- A spacer between the two copper blades of a switch pole. It keeps them in place lengthwise and sets their gap while the switch is open.
- Datum, in mm: rotor axis and the pole's centre plane; x along the blades.
- Blades: flat inside over a width of 8.4. Each has two pegs facing inward, diameter 3.2, 1 high, at x ±17. Springs press the blades together.
- A fixed knife, 3 thick, enters between the tips on closing. It must spread each blade by 0.4, off this part; the springs, which bear on the rotor, then give about 28 N of contact force a face. It stays 19.5 from the axis.
- Rotor: diameter 32.7, with an opening 17 high and 16 wide right through it along x. It is already in place when this part goes in from behind.
- Both blades are at the same potential, and warm at 250 A.
- 7,000 operations; 90,000 pieces a year.

How far the knife must spread the blades depends on this part's thickness: 3 mm of knife less twice 0.4 mm leaves 2.2 mm. The contact force does not: once the blades are off the plate, it comes from the springs, the rotor's opening and the knife alone. But a plate as thick as the knife would keep the blades from gripping it, and one too thin would make it hard to enter. It is therefore a flat plate pressed from BMC in a tool that shuts on a land, so the tool sets the thickness. The springs load the plate only while the switch is open, at first between blades still warm from the load. BMC stays hard there, where a softer plastic would creep and change the gap.

- **Ears:** four shoulders, 28 mm apart along x, straddle the rotor at the edges of its opening. They stop the plate from sliding out with the blades.
- **Height over the ears:** 20 mm, more than the 17 mm opening. Tilted by 45° the plate needs only (20 + 2.2)/√2 = 15.7 mm, so it passes through and is then turned upright.
- **Forks:** a 3.5 mm slot at each end takes the pegs of both blades. The two slot floors hold the blades lengthwise with 0.15 mm of play each way.
- **Length:** 35 mm. The ears' corners reach 18.6 mm from the axis, clear of the knife.

The part in FreeCAD (millimetres):

```python
"""Locator."""

import math
import FreeCAD as App
import Part
from FreeCAD import Vector

BAR_T = 3
ROTOR_D = 32.7
OPENING_H = 17
BLADE_FLAT = 8.4
PEG_D = 3.2
PEG_AT = 17
LOCATOR_T = BAR_T - 0.8  # the knife spreads the open blades by the difference


def profile(corners):
    """A face through corners (x, y) or (x, y, radius), counter-clockwise."""
    points = [Vector(c[0], c[1], 0) for c in corners]
    bends = []
    for i, corner in enumerate(corners):
        p = points[i]
        if len(corner) == 2:
            bends.append([p])
            continue
        radius = corner[2]
        back = (points[i - 1] - p).normalize()
        ahead = (points[(i + 1) % len(points)] - p).normalize()
        half = back.getAngle(ahead) / 2
        setback = radius / math.tan(half)
        middle = p + (back + ahead).normalize() * (radius / math.sin(half) - radius)
        bends.append([p + back * setback, middle, p + ahead * setback])
    edges = []
    for i, bend in enumerate(bends):
        edges.append(Part.LineSegment(bends[i - 1][-1], bend[0]).toShape())
        if len(bend) == 3:
            edges.append(Part.Arc(*bend).toShape())
    return Part.Face(Part.Wire(edges))


def both_sides(corners):
    """The right half of an outline, completed by its mirror image."""
    return [*corners, *[(-c[0], *c[1:]) for c in reversed(corners)]]


def locator_outline():
    """Its ears straddle the rotor, and its forks the blades' pegs."""
    waist, fork = OPENING_H / 2 - 0.2, PEG_D / 2 + 0.15
    shoulder, ear = math.sqrt(ROTOR_D ** 2 - OPENING_H ** 2) / 2 + 0.05, OPENING_H / 2 + 1.5
    upper = [(PEG_AT - fork, fork, 1), (PEG_AT + 0.5, fork, 0.5), (PEG_AT + 0.5, BLADE_FLAT / 2, 2), (shoulder + 2, ear, 1.5), (shoulder, ear, 0.5), (shoulder, waist)]
    return both_sides([*[(x, -y, *radius) for x, y, *radius in reversed(upper)], *upper])


locator = profile(locator_outline()).extrude(Vector(0, 0, LOCATOR_T))

result = locator.translated(Vector(0, 0, -LOCATOR_T / 2))
Part.show(result)
```
